This part closes the back of a joint motor and is also the face that the robot's arm plate bears on, with 10 N m of tilt and about 17 W of heat going through it. Measured rearward from its seat in the housing, which is 75 mm across and 1.3 mm deep, a circuit board's screw heads reach 1.2 mm, a turning magnet 12 mm across reaches 1.5 mm, and a turning 8 mm tube ends at 2.5 mm and must stay open for a cable. The plate has a 75 mm pocket, 1.5 mm deep, and its four M4 screws on a 66 mm circle at 45° pass through into the housing; four M2.5 countersunk screws with 5.6 mm heads hold the cover itself on the same circle, at 31°. Dry rooms, 1,500 a year.

The cover has to be flat, stiff under the screws and a good path for heat, so it is aluminium 6061, turned from bar, then pocketed, drilled and anodised.

It is 74.9 mm across and 3 mm thick. That leaves 1.7 mm proud of the housing, and the proud part centres the arm plate, whose 1.5 mm pocket bottoms on the cover and not on the housing's rim.

Inside, a 2 mm deep pocket clears the magnet by 0.5 mm and leaves a 1 mm web. The pocket goes round four lobes of full thickness, so the M4 screws clamp solid metal from plate to housing and the heat crosses there too.

The M4 holes are 4.5 mm. The M2.5 holes are countersunk 0.2 mm deeper than the heads need, so nothing stands above the mounting face. A 9 mm hole in the middle leaves 0.5 mm round the turning tube.

The model, in build123d:

```python
"""Rear cover."""

from build123d import *

EDGE = 0.3  # lead-in and edge break
CAVITY_D = 75
MOUNT_HOLES = 4
MOUNT_PCD = 66
MOUNT_ANGLE = 45
COVER_SCREW_ANGLE = 31
LOBE_R, LOBE_BLEND = 4, 3.5
COVER_D, COVER_T, COVER_POCKET_D, COVER_POCKET = 74.9, 3, 72.5, 2
COVER_BORE, MOUNT_CLEAR, SCREW_CLEAR = 9, 4.5, 2.9
COVER_SCREW_HEAD = 5.6
COVER_SINK = 0.2


def section(*corners):
    """The half section of a turned piece, from (diameter, z) or (diameter, z, chamfer)."""
    with BuildSketch(Plane.XZ, mode=Mode.PRIVATE) as half:
        Polygon(*[(d / 2, z) for d, z, *_ in corners], align=None)
        for d, z, *size in corners:
            if size:
                chamfer(half.vertices().sort_by_distance((d / 2, z, 0))[0], size[0])
    return half.sketch


def cavity_outline(diameter=CAVITY_D):
    """The rear cavity or the cover's pocket, with a lobe for each mounting hole and its cover screw."""
    with BuildSketch(mode=Mode.PRIVATE) as lobe:
        for radius in (MOUNT_PCD / 2, CAVITY_D / 2):
            SlotArc(Edge.make_circle(radius, start_angle=COVER_SCREW_ANGLE, end_angle=MOUNT_ANGLE), 2 * LOBE_R)
    with BuildSketch(mode=Mode.PRIVATE) as cavity:
        Circle(diameter / 2)
        with PolarLocations(0, MOUNT_HOLES):
            add(lobe.sketch, mode=Mode.SUBTRACT)
    return offset(offset(cavity.sketch, -LOBE_BLEND, mode=Mode.PRIVATE), LOBE_BLEND, mode=Mode.PRIVATE)


with BuildPart() as cover:
    revolve(section((COVER_BORE, 0), (COVER_D, 0, EDGE), (COVER_D, COVER_T, EDGE), (COVER_BORE, COVER_T, EDGE)), Axis.Z)
    with BuildSketch():
        add(cavity_outline(COVER_POCKET_D))
    extrude(amount=COVER_POCKET, mode=Mode.SUBTRACT)
    with Locations(Plane.XY.offset(COVER_T)):
        with PolarLocations(MOUNT_PCD / 2, MOUNT_HOLES, MOUNT_ANGLE):
            Hole(MOUNT_CLEAR / 2)
        with PolarLocations(MOUNT_PCD / 2, MOUNT_HOLES, COVER_SCREW_ANGLE):
            CounterSinkHole(SCREW_CLEAR / 2, COVER_SCREW_HEAD / 2 + COVER_SINK, counter_sink_angle=90)

result = cover.part
```
